The jaws of a bale grab swing on pins in forks of 20 mm plate. We want a piece that thickens one fork wall around its two pins.

Take the point midway between the pins as datum. The pins are 60 in diameter and sit 200 to each side. The fork plate behind is rounded at a radius of 98 about each pin and ends in a straight foot, 209 below the datum and 168 to each side. It continues upward. On the outer walls, two stop bars, 16 square and 80 long, are welded above and below each pin, with their far edges 47 from its centre.

Each pin presses on the wall with 67 kN, outward and about 31° downward, and the two pins pull apart. The holes must line up through the whole fork. Painted steelwork outdoors. We need 100 a year.

On the 20 mm plate alone each pin would bear 67,000 / (20 × 60) = 56 MPa. Another 12 mm of S355 brings that down to 35.

The two pins pull away from each other, so I make one piece that runs from pin to pin. Most of the pull then cancels inside the plate and doesn't pass through a weld.

The ends are rounded at 84 about each pin and the foot lies 195 below the datum. That leaves a step of 12 to 14 to the fork plate's edge, enough for a fillet weld. The stop bars' corners reach 62 from the pin, so they also have room for their welds.

It is laser-cut, with its edges broken by 0.5 for hands and paint. The 60 holes are bored in line once everything but the stop bars is welded, and have a lead-in of 1 on one face. The stop bars are then set to the pins' heads and welded on.

The model, in OpenSCAD:

```openscad
// Doubler, drawn flat with y upward. The datum midway between the pins lies at (0, -741), halfway through the thickness.

$fn = 192;

PIVOT = [200, -741];  // centre of one pin; the other is its mirror image
LEAD_IN = 1;  // chamfer of bores that take a pin or a bearing
EDGE = 0.5;  // broken edges of turned pieces and cut plates, for hands and paint
DOUBLER_T = 12;
DOUBLER_R = 84;
DOUBLER_FOOT = [163, -936];
PIVOT_D = 60;
eps = 0.01;

module outline() {
    hull() {
        for (side = [-1, 1])
            translate([side * PIVOT[0], PIVOT[1]])
                circle(DOUBLER_R);
        translate([-DOUBLER_FOOT[0], DOUBLER_FOOT[1]])
            square([2 * DOUBLER_FOOT[0], PIVOT[1] - DOUBLER_FOOT[1]]);
    }
}

// A convex plate with the outer edges of both end faces broken.
module plate() {
    hull() {
        linear_extrude(DOUBLER_T - 2 * EDGE, center = true)
            outline();
        linear_extrude(DOUBLER_T, center = true)
            offset(delta = -EDGE)
                outline();
    }
}

// Pin bore, with its lead-in on the upper face.
module bore() {
    cylinder(d = PIVOT_D, h = DOUBLER_T + 2 * eps, center = true);
    translate([0, 0, DOUBLER_T / 2 - LEAD_IN])
        cylinder(r1 = PIVOT_D / 2, r2 = PIVOT_D / 2 + LEAD_IN + eps, h = LEAD_IN + eps);
}

difference() {
    plate();
    for (side = [-1, 1])
        translate([side * PIVOT[0], PIVOT[1], 0])
            bore();
}
```
